Five covers a year for a robot's controller. Datum: case centre at the mounting face; x right, y rear.

The tray below is 88 x 54 mm, its rim at z = 11.8 with a 1 mm lip inside. The board's top is at z = 13, with 2.5 mm holes at (±38.5, ±21.5) over screw pilots. A 4 mm prop in the tray holds the board up at (0, 4).

Sockets on the board, facing out (width x height):
- front: 10 x 4.9 at x = -6, 5, 16; power jack 9 x 11, 14.4 deep, at -28
- rear: 10 x 4.9 at ±5.5; 12.5 x 4.9 at 18; 10.2 x 5.2 at -18.5
- left: 10 x 4.9 at y = -8; stop switch 8.8 x 8.6 at 11
- right: 10 x 4.9 at y = 10; 11 x 4.3 at -1.5

Six 3.5 mm button stems reach z = 25, at (0, 11.5), (0, -3.5), (±10, 4), (±5, -11.5). Four lamps: x = 20 to 30.5, y = 15. A buzzer: (28, -17).

An infrared receiver, 22 wide, 12 deep, 9 high, with its eye on top, and with screw holes 16 mm apart and a 3.2 mm locating hole midway, all 3 mm above its underside, must see over the top. Thumbs press hard.

The cover must drop straight over sockets that face outward, so every window is open at its lower edge. Neighbouring sockets share one.

The top is at 24 mm with a 1.5 mm skin. The jack reaches 13 + 11 = 24 and would hit it, so a raised bump at 27 gives it room; a second one matches it on the right.

Four posts press on the board. Their screws sit in deep counterbores with 1.6 mm under the heads, so that 9.5 mm screws reach the pilots below. The seam stays 0.2 mm open, which makes the posts clamp rather than the walls.

A prop in the middle of the buttons stops 0.2 mm above the board and takes a hard thumb. Each stem has a dished hole.

The receiver sits on the outside of the rear wall, screwed into two bosses and located by a peg, at a height that puts its eye over the bumps.

Sintered PA12, open side up, needs no tooling.

The part in FreeCAD (millimetres):

```python
"""Controller cover."""

import math

import FreeCAD as App
import Part
from FreeCAD import Vector

TAPPER_HEAD = 4.2
TAPPER_HOLE = 2.5
TAPPER_PILOT = 1.7
PEG_D = 3
PEG_L = 2.5
LEAD_IN = 0.4
GRID = 8  # from the receiver's middle to each of its screws
PIN_PITCH = 2.5
SOCKET_H = 4.9
SOCKET_RIM = 2.5
XT30 = (10.2, 13, 5.2)
CASE_L, CASE_W, CASE_H, CASE_R, CASE_WALL, CASE_SKIN = 88, 54, 24, 3, 2, 1.5
BUMP_FROM, BUMP_TO, BUMP_H = 10.5, 34.5, 27
SEAM_Z = 11.8
CASE_PLAY = 0.2
BOARD_T = 1.6
BOARD_Z = 11.4
BOARD_TOP = BOARD_Z + BOARD_T
POST_AT, POST_D, POST_FLOOR = (38.5, 21.5), 7.4, 1.6
PROPS, PROP_D = [(0, 4), (0, -18), (0, 21), (-25, 3)], 4  # the tray's props, under the board; the cover's own stands over the first
MOUTH_X, MOUTH_Y = CASE_L / 2 - 0.5, CASE_W / 2 - 0.5
FRONT_PORTS = [(x, -MOUTH_Y, 0) for x in (-6, 5, 16)]
END_PORTS = [(-MOUTH_X, -8, -90), (MOUTH_X, 10, 90)]
REAR_PORTS = [(x, MOUTH_Y, 180) for x in (-5.5, 5.5)]
AUX_PORT, AUX = (MOUTH_X, -1.5, 90), (11, 6.4, 4.3)
JACK_PORT, JACK = (-28, -MOUTH_Y, 0), (9, 14.4, 11)
BATTERY_PORT, RECEIVER_PORT = (-18.5, MOUTH_Y - 1, 180), (18, MOUTH_Y, 180)
SWITCH_PORT = (-CASE_L / 2, 11, -90)
SWITCH = (8.8, 14, 8.6)
RECEIVER_AT = ((BUMP_FROM + BUMP_TO) / 2, CASE_W / 2, 21.5)
BOSS_D = 4.6
BOSS_L = 5.5
BUTTONS = [(0, 11.5), (0, -3.5), (-10, 4), (10, 4), (-5, -11.5), (5, -11.5)]
BUTTON_STEM = 3.5
LAMPS, LAMP_D, BUZZER_AT = [(20 + 3.5 * k, 15) for k in range(4)], 2, (28, -17)


def corners(x, y):
    return [(a * x, b * y) for a in (1, -1) for b in (1, -1)]


def width(pins, rim):
    return (pins - 1) * PIN_PITCH + 2 * rim


def port(x, y, angle, z=0):
    return App.Placement(Vector(x, y, z), App.Rotation(Vector(0, 0, 1), angle))


def box(x, y, long, wide, bottom, top):
    """Centred on x, y."""
    return Part.makeBox(long, wide, top - bottom, Vector(x - long / 2, y - wide / 2, bottom))


def round_corners(block, radius):
    middle = (block.BoundBox.ZMin + block.BoundBox.ZMax) / 2
    return block.makeFillet(radius, [e for e in block.Edges if abs(e.CenterOfMass.z - middle) < 0.01])


def round_top(block, radius):
    top = block.BoundBox.ZMax
    return block.makeFillet(radius, [e for e in block.Edges if abs(e.CenterOfMass.z - top) < 0.01])


def peg(d=PEG_D, length=PEG_L):
    """Stands on z = 0, with a lead-in at its tip."""
    pin = Part.makeCylinder(d / 2, length)
    return pin.makeChamfer(LEAD_IN, [e for e in pin.Edges if e.CenterOfMass.z > length - 0.01])


def case_block(inset, bottom, top):
    block = box(0, 0, CASE_L - 2 * inset, CASE_W - 2 * inset, bottom, top)
    return round_corners(block, CASE_R - inset)


def through_hole(x, y, d):
    return Part.makeCylinder(d / 2, 2 * CASE_H, Vector(x, y, 0))


def shared_window(first, first_wide, last, last_wide):
    """Port, width and height of one window for a row of sockets."""
    start, end = Vector(first[0], first[1], 0), Vector(last[0], last[1], 0)
    span = end - start
    middle = (start + end) * 0.5 + span * ((last_wide - first_wide) / 4 / span.Length)
    return (middle.x, middle.y, first[2]), span.Length + (first_wide + last_wide) / 2, SOCKET_H


bumps = [(side * (BUMP_FROM + BUMP_TO) / 2, -CASE_W / 4) for side in (1, -1)]
bus = width(3, SOCKET_RIM)
windows = [shared_window(FRONT_PORTS[0], bus, FRONT_PORTS[2], bus), shared_window(AUX_PORT, AUX[0], END_PORTS[1], bus), shared_window(REAR_PORTS[0], bus, RECEIVER_PORT, width(4, SOCKET_RIM)),
           (END_PORTS[0], bus, SOCKET_H), (JACK_PORT, JACK[0], JACK[2]), (BATTERY_PORT, XT30[0], XT30[2]), (SWITCH_PORT, SWITCH[0], SWITCH[2])]
inward = Vector(0, -1, 0)

cover = round_top(case_block(0, SEAM_Z + CASE_PLAY, CASE_H), 1)  # the seam stays open, so that the posts clamp the board
for x, y in bumps:
    bump = round_corners(box(x, y, BUMP_TO - BUMP_FROM, CASE_W / 2, BOARD_TOP, BUMP_H), 1.5)
    cover = cover.fuse(round_top(bump, 1))
cover = cover.removeSplitter()

cover = cover.cut(case_block(CASE_WALL, 0, CASE_H - CASE_SKIN))
cover = cover.cut(case_block((CASE_WALL - CASE_PLAY) / 2, 0, BOARD_TOP))
for x, y in bumps:
    cover = cover.cut(box(x, y, BUMP_TO - BUMP_FROM - 2 * CASE_SKIN, CASE_W / 2 - 2 * CASE_WALL, 0, BUMP_H - CASE_SKIN))
cover = cover.removeSplitter()

for x, y in corners(*POST_AT):
    cover = cover.fuse(Part.makeCylinder(POST_D / 2, CASE_H - CASE_SKIN - BOARD_TOP, Vector(x, y, BOARD_TOP)))
# props the top against a thumb
cover = cover.fuse(Part.makeCylinder(PROP_D / 2, CASE_H - CASE_SKIN - BOARD_TOP - CASE_PLAY, Vector(*PROPS[0], BOARD_TOP + CASE_PLAY)))
for x, y in corners(*POST_AT):
    cover = cover.cut(through_hole(x, y, TAPPER_HOLE))
    cover = cover.cut(Part.makeCylinder(TAPPER_HEAD / 2 + 0.3, CASE_H, Vector(x, y, BOARD_TOP + POST_FLOOR)))

# bosses and a peg for the receiver
for x in (GRID, -GRID):
    at = Vector(*RECEIVER_AT) + Vector(x, 0, 0)
    cover = cover.fuse(Part.makeCylinder(BOSS_D / 2, BOSS_L - CASE_WALL / 2, at + inward * (CASE_WALL / 2), inward))
    cover = cover.cut(Part.makeCylinder(TAPPER_PILOT / 2, BOSS_L, at, inward))
outward = App.Placement(Vector(*RECEIVER_AT), App.Rotation(Vector(1, 0, 0), -90))
cover = cover.fuse(peg().transformed(outward.toMatrix())).removeSplitter()

for at, wide, high in windows:
    window = box(0, 0, wide + 2 * CASE_PLAY, 3 * CASE_WALL, 0, BOARD_TOP + high + CASE_PLAY)
    cover = cover.cut(window.transformed(port(*at).toMatrix()))

for x, y in BUTTONS:
    cover = cover.cut(through_hole(x, y, BUTTON_STEM + 0.6))
    # a dish for the fingertip
    dish_depth = BUTTON_STEM / math.tan(math.radians(130 / 2))
    cover = cover.cut(Part.makeCone(BUTTON_STEM, 0, dish_depth, Vector(x, y, CASE_H), Vector(0, 0, -1)))
for x, y in [*LAMPS, BUZZER_AT]:
    cover = cover.cut(through_hole(x, y, LAMP_D))

result = cover.removeSplitter()
Part.show(result)
```
